This wheel takes a motor's worm down 24:1 to the lead screw of a recliner drive. The worm is steel and single-start: normal module 1.5, 20 degree pressure angle, 9.5 mm pitch diameter, right-hand. Its thread is only 1.74 mm thick along the axis at the pitch line. The shafts cross at 90 degrees, 23 mm apart.

Measured from the worm's plane, the 16 mm screw shaft has two flats, 12.5 mm apart, from 14 mm behind to 12 mm in front, where they end in shoulders. A shim stands at the rear end. The housing's top wall is 21 mm from the shaft's axis; from 11 mm behind the plane the hub must pass a 23.6 mm opening.

The wheel delivers 3.9 N m at up to 150 rpm, greased, 2 minutes in 20. Quantity: 100,000 a year.

Twenty-four teeth at a 23 mm centre distance give a pitch diameter of 36.5 mm and 39.5 mm over the tips, which clears the wall by more than 1 mm. Acetal runs quietly on greased steel.

The teeth carry 3.9 N m / 18.2 mm = 210 N. With an 11 mm face, one tooth alone sees about 210 / (11 x 1.5 x 0.34) = 37 MPa at its root. The worm's thin thread leaves room, so the teeth are 0.45 mm thicker than half a pitch.

The blank is injection moulded with a 3 mm web between rim and hub, to avoid a thick, sinking core. The hub runs the full 26 mm between shim and shoulders, so the wheel cannot wander, and is 21.6 mm across to pass the opening. Its double-D bore is broached parallel, 0.08 mm under the shaft for a press fit. The teeth are hobbed on that bore, so they run true to it. Heat in the mesh at full load is to be tested.

The model, in CadQuery:

```python
"""Worm wheel."""

import math
import cadquery as cq

DRAFT = 0.6  # ribs, bosses and cores
SCREW_D = 16
BEARING_W = 12
BEARING_X = 20
SHIM_T = 1
SHOULDER_X = BEARING_X + BEARING_W + SHIM_T
FLATS, FLATS_TO, WHEEL_PRESS = 12.5, 59, 0.08
MODULE = 1.5
TEETH = 24
PRESSURE = 20
THICKER, ROOT_R = 0.45, 0.5  # the acetal teeth are thicker than half a pitch, the steel thread thinner
WORM_AT = (47, -23)
WORM_D = 9.5
HELIX = math.degrees(math.asin(MODULE / WORM_D))
WORM_LEAD = math.pi * MODULE / math.cos(math.radians(HELIX))
WHEEL_D = TEETH * WORM_LEAD / math.pi
WHEEL_OD = WHEEL_D + 2 * MODULE
WHEEL_W, WHEEL_WEB, RIM_BORE, HUB_D, HUB_FLATS = 11, 3, 26.6, 21.6, 18.6
WEB_R, BROACH_STOCK = 0.6, 0.1


def slope(length, angle=DRAFT):
    return length * math.tan(math.radians(angle))


def double_d(d, flats, z=0):
    x, y = math.sqrt(d**2 - flats**2) / 2, flats / 2
    return (
        cq.Workplane("XY", origin=(0, 0, z))
        .moveTo(-x, -y)
        .lineTo(x, -y)
        .threePointArc((d / 2, 0), (x, y))
        .lineTo(-x, y)
        .threePointArc((-d / 2, 0), (-x, -y))
        .close()
    )


HUB_REAR, HUB_FRONT = SHOULDER_X - WORM_AT[0], FLATS_TO - WORM_AT[0]


def wheel_bore():
    return double_d(SCREW_D - WHEEL_PRESS, FLATS - WHEEL_PRESS)


def wheel_blank(outside=WHEEL_OD):
    """Rim, web and hub about the wheel's middle plane."""
    blank = cq.Workplane("XY").circle(outside / 2).extrude(WHEEL_W / 2, both=True)
    for way, end in ((1, HUB_FRONT), (-1, HUB_REAR)):
        pocket = (
            cq.Workplane("XY", origin=(0, 0, way * WHEEL_W / 2))
            .circle(RIM_BORE / 2)
            .extrude(way * (WHEEL_WEB - WHEEL_W) / 2, taper=1)
        )
        hub = double_d(HUB_D, HUB_FLATS).extrude(end, taper=DRAFT)
        blank = blank.cut(pocket).union(hub)
    blank = blank.edges().filter(lambda e: abs(abs(e.Center().z) - WHEEL_WEB / 2) < 0.01).fillet(WEB_R)
    for end in (HUB_FRONT, HUB_REAR):  # cored small, for the broach
        under = WHEEL_PRESS + BROACH_STOCK + 2 * slope(-HUB_REAR - abs(end))
        blank = blank.cut(double_d(SCREW_D - under, FLATS - under, end).extrude(-end, taper=DRAFT))
    for end in ("<Z", ">Z"):
        mouth = blank.faces(end).val().innerWires()[0]
        blank = blank.newObject(mouth.Edges()).chamfer(0.6)
    return blank


def tooth_gap():
    """One involute gap in the transverse plane, between the tooth on +x and the next."""
    pressure = math.atan(math.tan(math.radians(PRESSURE)) / math.cos(math.radians(HELIX)))
    base, root = WHEEL_D / 2 * math.cos(pressure), WHEEL_D / 2 - 1.25 * MODULE
    radii = [base + (WHEEL_OD / 2 + 0.3 - base) * (k / 5) ** 1.5 for k in range(6)]

    def flank(radius, way):
        roll = math.acos(min(base / radius, 1))
        half = math.pi / (2 * TEETH) - THICKER / WHEEL_D - (math.tan(pressure) - pressure) + (math.tan(roll) - roll)
        return radius * math.cos(math.pi / TEETH + way * half), radius * math.sin(math.pi / TEETH + way * half)

    outline = (
        cq.Workplane("XY")
        .spline([flank(radius, 1) for radius in reversed(radii)])
        .lineTo(*flank(root, 1))
        .lineTo(*flank(root, -1))
        .lineTo(*flank(base, -1))
        .spline([flank(radius, -1) for radius in radii[1:]], includeCurrent=True)
        .close()
        .val()
    )
    corners = sorted(outline.Vertices(), key=lambda v: v.Center().Length)[:2]
    return outline.fillet2D(ROOT_R, corners)


reach = WHEEL_W + 1
twist = math.degrees(slope(reach, HELIX) / (WHEEL_D / 2))
gap = cq.Solid.extrudeLinearWithRotation(
    tooth_gap().moved(cq.Location((0, 0, -reach / 2), (0, 0, -twist / 2))),
    [],
    cq.Vector(0, 0, 0),
    cq.Vector(0, 0, reach),
    twist,
)
gaps = cq.Workplane("XY").polarArray(0, 0, 360, TEETH).eachpoint(lambda loc: gap.moved(loc))

result = (
    wheel_blank()
    .cut(wheel_bore().extrude(-HUB_REAR + 1, both=True))  # broached parallel, and pressed onto the flats
    .cut(gaps)
)
```
